A gearmotor drives a worm in a therapy machine. This bracket joins the motor to the worm's housing. Datum: the housing's rear face.

- Housing: 52 mm wide, M4 threads 14 mm deep on a 40 mm square.
- Two worm bearings, 28 mm in diameter, stand 2.5 mm proud of the datum. The bracket must clamp their outer rings and take 1.8 kN of thrust.
- Behind them turn a 22 mm lock nut and a coupling, 18 mm in diameter and 26 mm long, that starts 8 mm behind the datum.
- The worm ends 15.5 mm behind the datum. The motor's shaft is 22 mm long and must not touch it.
- Motor: 42 mm diameter, centring boss 25 x 2.5 mm, four M4 threads 8 mm deep on a 32 mm circle.
- Motor torque 3.5 N m.
- Made 200 times a year.

The length comes from the shafts: 15.5 mm of worm and 22 mm of motor shaft need 37.5 mm between the faces. I make the bracket 38 mm long. With its 0.3 mm gap to the housing, the shaft ends stay 0.8 mm apart.

That gap is deliberate. The recess for the bearings is 28 mm wide and only 2.2 mm deep, against 2.5 mm of bearing. The four long M4 screws therefore pull on the outer rings before the faces can meet. Each screw carries about 450 N of the thrust.

It is a 52 mm square block of 6061, milled from both ends. A 23 mm bore clears the lock nut and the coupling, and a 25.05 mm recess, 3 mm deep, centres the motor. The motor's screws go in from the housing side, down 7.5 mm counterbores that leave a 10 mm web, so short screws do. The motor is fitted first, on the bench.

CAD program (OpenSCAD, mm):

```openscad
/*
Motor bell. z = 0 is its face toward the housing, on the worm's axis and 0.3 behind the housing's rear face; z runs to the motor.

WORM_SHOULDER (the bearings' front end) and CASE_REAR (the housing's rear face) are measured along the worm from an origin elsewhere in the machine; only their difference counts here.
*/

$fn = 96;

WORM_SHOULDER = -111.5;
THRUST_BEARING = [12, 28, 8];
CASE_W = 52;
CASE_REAR = -98;
BELL_L = 38;
BELL_BORE = 23;
BELL_BOLTS = 40;
BELL_WEB = 10;
BELL_GAP = 0.3;
MOTOR_PILOT = 25;
MOTOR_PCD = 32;
eps = 0.01;

// A hole from the origin up along z; sink is the diameter of the 90 degree chamfer at its mouth.
module bore(d, depth, sink = 0) {
    translate([0, 0, -eps])
        cylinder(d = d, h = depth + eps);
    if (sink > d)
        translate([0, 0, -eps])
            cylinder(r1 = sink / 2 + eps, r2 = d / 2, h = (sink - d) / 2 + eps);
}

module rounded_square(w, r) {
    offset(r = r)
        square(w - 2 * r, center = true);
}

BELL_PILOT = WORM_SHOULDER + 2 * THRUST_BEARING[2] - CASE_REAR - BELL_GAP;

module bell_holes() {
    bore(BELL_BORE, BELL_L + 1);
    bore(THRUST_BEARING[1], BELL_PILOT);

    // motor screws
    for (k = [0:3])
        rotate([0, 0, 45 + 90 * k])
            translate([MOTOR_PCD / 2, 0, 0]) {
                bore(4.5, BELL_L + 1);
                bore(7.5, BELL_L - BELL_WEB);
            }

    for (i = [-1, 1], j = [-1, 1])
        translate([i * BELL_BOLTS / 2, j * BELL_BOLTS / 2, 0])
            bore(4.5, BELL_L + 1);
}

module bell_motor_holes() {
    translate([0, 0, BELL_L])
        rotate([180, 0, 0])
            bore(MOTOR_PILOT + 0.05, 3, MOTOR_PILOT + 0.8);
}

module bell() {
    difference() {
        linear_extrude(height = BELL_L)
            rounded_square(CASE_W, 5);
        bell_holes();
        bell_motor_holes();
    }
}

bell();
```
